The front end of a 14 kg servo motor, by which it hangs from the machine. z is 0 at the mounting face, positive toward the machine.

- Machine: 110 mm pilot, 3 mm high; four 10 mm holes on a 145 mm circle at 45°, for M8 screws.
- Housing: octagonal, 125 mm across flats, 112 mm bore, end face at z −28, sealed. Four M5 bolts on a 122 mm circle, 22.5° off the horizontal, reach z −18.
- Bearing 25 × 52 × 15, z −24 to −9. A plate of 70 mm diameter clamps its outer ring with four M4 screws on a 61 mm circle.
- Shaft circlip in front of the bearing, 33 mm over its ears, fitted from the front.
- Shaft seal 22 × 40 × 7, z −4 to 3.
- Coil heads, 79 to 101 mm diameter, reach z −16.
- Stator stack, shrunk into the housing, ends at z −36, within 0.5 mm.
- Bearing load 570 N radial, 320 N axial; torque 13.6 N m.
- Up to 120 °C, water jets.
- 2,500 a year.

The coil heads leave a free space in their middle, so the bearing hub, 70 mm in diameter, reaches back inside them. Round it lies a cast pocket, 104 mm at its mouth, with a 14 mm web at its floor, pilot included.

I cast it in A356 in a metal gravity die. The flange is 18.5 mm thick, and pressure die casting would leave pores there, under the seats and threads. Walls have 2° of draft.

Pilot, spigot, bearing seat and seal seat are turned. The hub ends 0.15 mm short of the bearing's rear face, so the plate clamps the ring and not the hub. A 36 mm opening between seal and bearing lets the circlip through, with a 46 mm recess behind it.

The spigot has an O-ring groove. The M5 threads are 12 mm deep, so the bolts engage over 10 mm, twice their diameter. Behind the flange the corners are cut back to clear M8 heads and washers.

The part in build123d (millimetres):

```python
"""Front bell."""

from math import copysign, cos, radians, sin, tan
from build123d import *

DRAFT = 2
CAST_FILLET = 3
LEAD_IN = 0.5
PITCH = {2.5: 0.45, 3: 0.5, 4: 0.7, 5: 0.8, 6: 1}
DRILL_POINT = 140
FLANGE, FLANGE_T, FLANGE_R = 127, 18.5, 3.5
FRONT_L = 28
NECK_PAD_W, NECK_FILLET = 82, 1
PILOT_D, PILOT_H = 110, 3
MOUNT_CIRCLE, MOUNT_HOLE = 145, 10
POCKET_D = 104  # room for the coil heads
FRONT_WEB, FRONT_HUB_D = 11, 70
SEAL_D = 40
SEAL_W = 7
SEAL_STOP_D, CLIP_ROOM_D, CLIP_ROOM_Z = 36, 46, -5.5
FRONT_BEARING = FRONT_BORE, FRONT_OD, FRONT_W, FRONT_RACE = 25, 52, 15, 33.6  # 6205
FRONT_BEARING_Z = -24
PLATE_NIP = 0.15  # the outer ring stands proud of its hub, so the plate clamps it
FRONT_HUB_Z = FRONT_BEARING_Z + PLATE_NIP
PLATE_CIRCLE = 61
PLATE_THREAD = 9
BODY_R = 1.5
STATOR_SEAT_D = 112
SPIGOT_L = 6  # ends 2 short of the stator stack, which is built to its length within one sheet of 0.5
SPIGOT_PLAY = 0.01  # as turned; the stator's shrink fit opens the housing's bore here by about 0.07 more
GROOVE_AT = 1.5
GROOVE_W = 2
GROOVE_DEPTH = 1.15
TIE_CIRCLE = 122
TIE_THREAD = 12
CORNER = 22.5
TIE_ANGLES = (CORNER, 180 - CORNER, 180 + CORNER, -CORNER)
ON_BASE = (Align.CENTER, Align.CENTER, Align.MIN)
REARWARD = Rot(0, 180, 0)


def polar(radius, angle):
    return radius * cos(radians(angle)), radius * sin(radians(angle))


def bolt_circle(diameter, angles=(45, 135, 225, 315)):
    return [polar(diameter / 2, a) for a in angles]


MOUNT_HOLES = bolt_circle(MOUNT_CIRCLE)
TIE_BOLTS = bolt_circle(TIE_CIRCLE, TIE_ANGLES)
PLATE_SCREWS = bolt_circle(PLATE_CIRCLE)
BEARING_SEAT = [(FRONT_OD / 2 + LEAD_IN, FRONT_HUB_Z), (FRONT_OD / 2, FRONT_HUB_Z + LEAD_IN), (FRONT_OD / 2, FRONT_BEARING_Z + FRONT_W),
                (CLIP_ROOM_D / 2, FRONT_BEARING_Z + FRONT_W), (CLIP_ROOM_D / 2, CLIP_ROOM_Z), (SEAL_STOP_D / 2, CLIP_ROOM_Z)]
SEAL_SEAT = [(SEAL_D / 2 + LEAD_IN, PILOT_H), (SEAL_D / 2, PILOT_H - 2 * LEAD_IN), (SEAL_D / 2, PILOT_H - SEAL_W), (SEAL_STOP_D / 2, PILOT_H - SEAL_W)]


def half_section(points):
    """Sketch to revolve about z, from (radius, z) or (radius, z, fillet) corners."""
    return Plane.XZ * outline(points)


def outline(points):
    """Sketch from (x, y) or (x, y, fillet) corners."""
    with BuildSketch(mode=Mode.PRIVATE) as sketch:
        with BuildLine():
            Polyline(*[p[:2] for p in points], close=True)
        make_face()
        for x, y, radius in (p for p in points if len(p) == 3):
            fillet(sketch.vertices().sort_by_distance((x, y, 0))[0], radius)
    return sketch.sketch


def lean(length, angle=DRAFT):
    return abs(length) * tan(radians(angle))


def spigot(seat, face, way):
    """Section of a bell's spigot with its O-ring groove."""
    r, root = (seat - SPIGOT_PLAY) / 2, seat / 2 - GROOVE_DEPTH
    corners = [(0, 0), (r, 0), (r, GROOVE_AT), (root, GROOVE_AT), (root, GROOVE_AT + GROOVE_W), (r, GROOVE_AT + GROOVE_W),
               (r, SPIGOT_L - LEAD_IN), (r - LEAD_IN, SPIGOT_L), (0, SPIGOT_L)]
    return half_section([(x, face + way * z) for x, z in corners])


def pocket(mouth, floor, hub_d, hub_top, stock=0):
    """Section of the cast room round a bell's bearing hub; stock lies on the mouth and on the hub."""
    out = copysign(stock, mouth - floor)
    return half_section([(0, mouth + out), (POCKET_D / 2 + lean(stock), mouth + out), (POCKET_D / 2 - lean(mouth - floor), floor, CAST_FILLET),
                         (hub_d / 2 + lean(hub_top - floor), floor, CAST_FILLET), (hub_d / 2 - lean(stock), hub_top + out), (0, hub_top + out)])


def tapped_hole(d, depth, core_depth=None):
    """A blind thread along -z; the core hole is three pitches deeper unless its depth is given."""
    core, end = (d - PITCH[d]) / 2, -(core_depth or depth + 3 * PITCH[d])
    with BuildPart(mode=Mode.PRIVATE) as hole:
        revolve(half_section([(0, 0), (d / 2, 0), (d / 2, -depth), (core, -depth), (core, end), (0, end - lean(core, 90 - DRILL_POINT / 2))]), Axis.Z)
    return hole.part


def front_bell_skin():
    diagonal, pad = (FLANGE / 2 - lean(FRONT_L)) * 2 ** 0.5, NECK_PAD_W / 2
    upper = [(pad, diagonal - pad, 2 * BODY_R), (diagonal, 0), (diagonal, diagonal), (pad, diagonal)]
    lower = [(0, -diagonal), (diagonal, -diagonal), (diagonal, 0)]
    with BuildPart() as corners:
        for points in (upper, lower):
            extrude(Pos(0, 0, -FRONT_L) * outline(points), FRONT_L - FLANGE_T, taper=DRAFT)
        fillet(corners.edges().group_by(Axis.Z)[-1], NECK_FILLET)
        mirror(about=Plane.YZ)
    with BuildPart() as bell:
        with BuildSketch():
            RectangleRounded(FLANGE, FLANGE, FLANGE_R)
        extrude(amount=FRONT_L, dir=(0, 0, -1))
        draft(bell.faces().filter_by(Plane.XY, reverse=True), Plane.XY, -DRAFT)
        # Behind the flange the corners are cut back to the octagon; the top keeps a square pad.
        add(corners.part, mode=Mode.SUBTRACT)
    return bell.part


with BuildPart() as bell:
    add(front_bell_skin())
    Cylinder(PILOT_D / 2, PILOT_H, align=ON_BASE)
    chamfer(bell.edges().group_by(Axis.Z)[-1], LEAD_IN)
    revolve(spigot(STATOR_SEAT_D, -FRONT_L, -1), Axis.Z)
    revolve(pocket(-FRONT_L - SPIGOT_L, -FRONT_WEB, FRONT_HUB_D, FRONT_HUB_Z), Axis.Z, mode=Mode.SUBTRACT)
    revolve(half_section([(0, FRONT_HUB_Z), *BEARING_SEAT, *reversed(SEAL_SEAT), (0, PILOT_H)]), Axis.Z, mode=Mode.SUBTRACT)
    with Locations(*MOUNT_HOLES):
        Hole(MOUNT_HOLE / 2)
    with Locations((0, 0, -FRONT_L)), Locations(*TIE_BOLTS):
        add(REARWARD * tapped_hole(5, TIE_THREAD), mode=Mode.SUBTRACT)
    with Locations((0, 0, FRONT_HUB_Z)), Locations(*PLATE_SCREWS):
        add(REARWARD * tapped_hole(4, PLATE_THREAD), mode=Mode.SUBTRACT)

result = bell.part
```
